A pair of these upright plates, one on each side, carries the pilot's camera in the nose of a small quadcopter. Datum: y forward from the middle of the craft, z up from its belly, mm.

The plates stand between a lower deck (z 0 to 3) and an upper deck (z 28 to 30). Both decks have slots at y 34.6 and y 52.8, each 1.7 wide and 4 long with 0.55 corner radii. Round posts leave y 30.8 to 56.6 free. The camera is 19 wide and weighs 10 g. It pivots at y 42.5, z 14 on an M2 screw from each side, and must stay where the pilot sets it, through vibration, without rattling in the slots. The decks are screwed together last. We need 6,000 plates a year, and a few grams saved at the nose are welcome.

Friction has to hold the camera, so the plate should be flat, a little springy and cheap: 1.5 mm phenolic laminate, routed from sheet. The pivot screw passes a 2.2 mm hole and squeezes the plate against the camera's side.

Rattle is dealt with at the tabs. Each is 3.56 mm long, so its square corners bear on the slot's rounded ends and it goes in with a push. The shoulders between the tabs stand 0.04 mm proud of the 25 mm gap at top and bottom, so the upper deck clamps the plate when it is screwed down. Beside each shoulder a 1.2 mm relief lets the cutter run past the corner; without it a fillet would hold the shoulder off the deck. The tabs end 0.26 and 0.16 mm inside the decks' outer faces.

Two slots of 11 x 3.5 mm and waisted ends take out weight where little load passes.

CAD program (CadQuery, mm):

```python
"""Camera plate. Lies flat: its x is the craft's y, its y the craft's z."""

import math
import cadquery as cq

PLATE_T = 3
TOP_T = 2
STANDOFF_L = 25
TOP_Z = PLATE_T + STANDOFF_L
M2_CLEAR = 2.2
TAB_YS = (34.6, 52.8)
TAB_L = 3.56
PIVOT_Y = 42.5
PIVOT_Z = 14
CHEEK_T, CHEEK_FROM, CHEEK_TO, CHEEK_WAIST = 1.5, 31.6, 55.8, 3.5
CHEEK_MIDDLE, CHEEK_SLOT, CHEEK_SLOT_PITCH = PLATE_T + STANDOFF_L / 2, (11, 3.5), 14
CHEEK_RELIEF = 1.2  # cutter relief beside each tab
CHEEK_PROUD = 0.04  # each shoulder stands proud of the gap between the decks, so that they clamp the plate


def outline(corners):
    """The closed wire through a run of corners (x, y, radius)."""
    spots, runs = [cq.Vector(x, y) for x, y, _ in corners], []
    for k, (spot, corner) in enumerate(zip(spots, corners)):
        back, on = (spots[k - 1] - spot).normalized(), (spots[(k + 1) % len(spots)] - spot).normalized()
        half, r = back.getAngle(on) / 2, corner[2]
        if r:
            reach = r / math.tan(half)
            runs.append((spot + back * reach, spot + (back + on).normalized() * (r / math.sin(half) - r), spot + on * reach))
        else:
            runs.append((spot,))
    last = runs[0][-1]
    wire = cq.Workplane("XY").moveTo(last.x, last.y)
    for run in runs[1:] + runs[:1]:
        if (run[0] - last).Length > 1e-6:
            wire = wire.lineTo(run[0].x, run[0].y)
        if len(run) == 3:
            wire = wire.threePointArc((run[1].x, run[1].y), (run[2].x, run[2].y))
        last = run[-1]
    return wire.close()


def long_edge(z, out, tab):
    corners = []
    for y in TAB_YS:
        near, far, sunk = y - TAB_L / 2, y + TAB_L / 2, z - out * CHEEK_RELIEF
        corners += [(near - CHEEK_RELIEF, z, 0), (near - CHEEK_RELIEF, sunk, CHEEK_RELIEF / 2), (near, sunk, CHEEK_RELIEF / 2),
                    (near, z + out * tab, 0.5), (far, z + out * tab, 0.5),
                    (far, sunk, CHEEK_RELIEF / 2), (far + CHEEK_RELIEF, sunk, CHEEK_RELIEF / 2), (far + CHEEK_RELIEF, z, 0)]
    return [(CHEEK_FROM, z - 2 * out * CHEEK_RELIEF, 2), (corners[3][0], z - out * CHEEK_RELIEF / 2, 0.6), *corners[3:-3],
            (corners[-4][0], z - out * CHEEK_RELIEF / 2, 0.6), (CHEEK_TO, z - 2 * out * CHEEK_RELIEF, 2)]


lower, upper = long_edge(PLATE_T - CHEEK_PROUD, -1, PLATE_T - 0.3), long_edge(TOP_Z + CHEEK_PROUD, 1, TOP_T - 0.2)
cheek = (
    outline(lower + [(CHEEK_TO - CHEEK_WAIST, CHEEK_MIDDLE, 12)] + upper[::-1] + [(CHEEK_FROM + CHEEK_WAIST, CHEEK_MIDDLE, 12)])
    .extrude(CHEEK_T)
    .pushPoints([(PIVOT_Y, PIVOT_Z)])
    .circle(M2_CLEAR / 2)
    .cutBlind(CHEEK_T)
    .pushPoints([(PIVOT_Y, CHEEK_MIDDLE + side * CHEEK_SLOT_PITCH / 2) for side in (-1, 1)])
    .slot2D(*CHEEK_SLOT)
    .cutBlind(CHEEK_T)
)

result = cheek
```
